A drone's side folds down by hand through 90° and must be pressed firmly against its stop both open and folded. This part is the detent at the front left and rear right hinges: 40,000 a year.

Datum: the hinge pin's axis at the knuckle's inner face.

- The pin is 2 mm across. The part slides along it but must not turn.
- A ridge on the knuckle, of glass-filled nylon, faces the part: 5 mm long, 1.1 mm high, 0.4 mm wide at its tip, with flanks at 50° to the face. Seen along the pin, it leans 6° inboard of upright when open, and 84° outboard when folded.
- A spring, 4.4 mm outside, 11 mm free and 14.4 N/mm, pushes the part against the ridge. Its far end rests 13.3 mm from the knuckle.
- The body's floor lies 3.8 mm below the axis, its deck 3.0 mm above. The wall is 3.4 mm outboard. At the front hinge, a screw post stands 5.3 mm inboard.
- Folding may take 0.25 N·m at this hinge.

If the ridge dropped fully into a groove at each stop, nothing would press the side home. The two grooves are therefore turned 9° past the ridge, to 15° inboard and 93° outboard. The ridge then rests on a flank and holds the cam 0.47 mm off. The spring, 8.8 mm long at that point, pushes with 32 N, and the flank turns this into torque toward the stop.

Acetal slides well on steel and on the ridge, and moulding forms the angled grooves at no extra cost. They are 1.1 mm deep with 50° flanks to match. Grooves, bore and tail are greased; dry, such steep flanks come near to locking.

The body is a disc 5.2 mm across and 4 mm long. A tail reaches 5 mm inboard and stands 6.6 mm high between floor and deck, with 0.2 mm of play. Together with the bore's 0.15 mm, this lets the cam turn by 2.5° at most either way. At worst 6.5° of the 9° are left: the cam then rests 0.34 mm off, and the spring still pushes along the pin with 30 N, which the flank turns into torque toward the stop.

The model, in CadQuery:

```python
"""Mirrored hinge cam. The origin lies on the pin's axis in the grooved face, which rests 0.47 mm from the knuckle. X points outboard, Y away from the knuckle and Z up."""

import math
import cadquery as cq

WALL = 1.2  # shells
DIHEDRAL = 6
HINGE_Z = 12
FOLD = 90
PIN_D = 2
PIN_PLAY = 0.15
CAM_R, CAM_L, CAM_LIFT, CAM_FLANK, CAM_TAIL, CAM_PLAY = 2.6, 4, 1.1, 50, 5, 0.2
CAM_TWIST = 9
BELLY_Z = 7
SPLIT_Z = 15


def rise(angle):
    return math.tan(math.radians(angle))


def detent(length):
    """The V of the fold's detent: its tip lies along Z and points to +Y."""
    wide = (CAM_LIFT + 0.3) / rise(CAM_FLANK)
    return (
        cq.Workplane("XY")
        .polyline([(-0.2, CAM_LIFT), (0.2, CAM_LIFT), (0.2 + wide, -0.3), (-0.2 - wide, -0.3)])
        .close()
        .extrude(length / 2, both=True)
    )


FLOOR_Z = BELLY_Z + WALL

# slides on the pin along Y; its tail, toward -X, keeps it from turning; grooves, bore and tail are greased as it is fitted
cam = cq.Workplane("XZ").circle(CAM_R).extrude(-CAM_L)
cam = cam.union(
    cq.Workplane("XZ")
    .center(1 - CAM_TAIL, (SPLIT_Z + FLOOR_Z) / 2 - HINGE_Z)
    .slot2D(SPLIT_Z - FLOOR_Z - CAM_PLAY, 2, 90)
    .extrude(-CAM_L)
)
cam = cam.union(cq.Workplane("XZ").center(-CAM_TAIL / 2, 0).rect(CAM_TAIL - 1, 3).extrude(-CAM_L))
for turn in (-CAM_TWIST, FOLD + CAM_TWIST):
    cam = cam.cut(detent(3 * CAM_TAIL).rotate((0, 0, 0), (0, 1, 0), turn - DIHEDRAL))
cam = cam.cut(cq.Workplane("XZ").circle((PIN_D + PIN_PLAY) / 2).extrude(-CAM_L))

result = cam
```
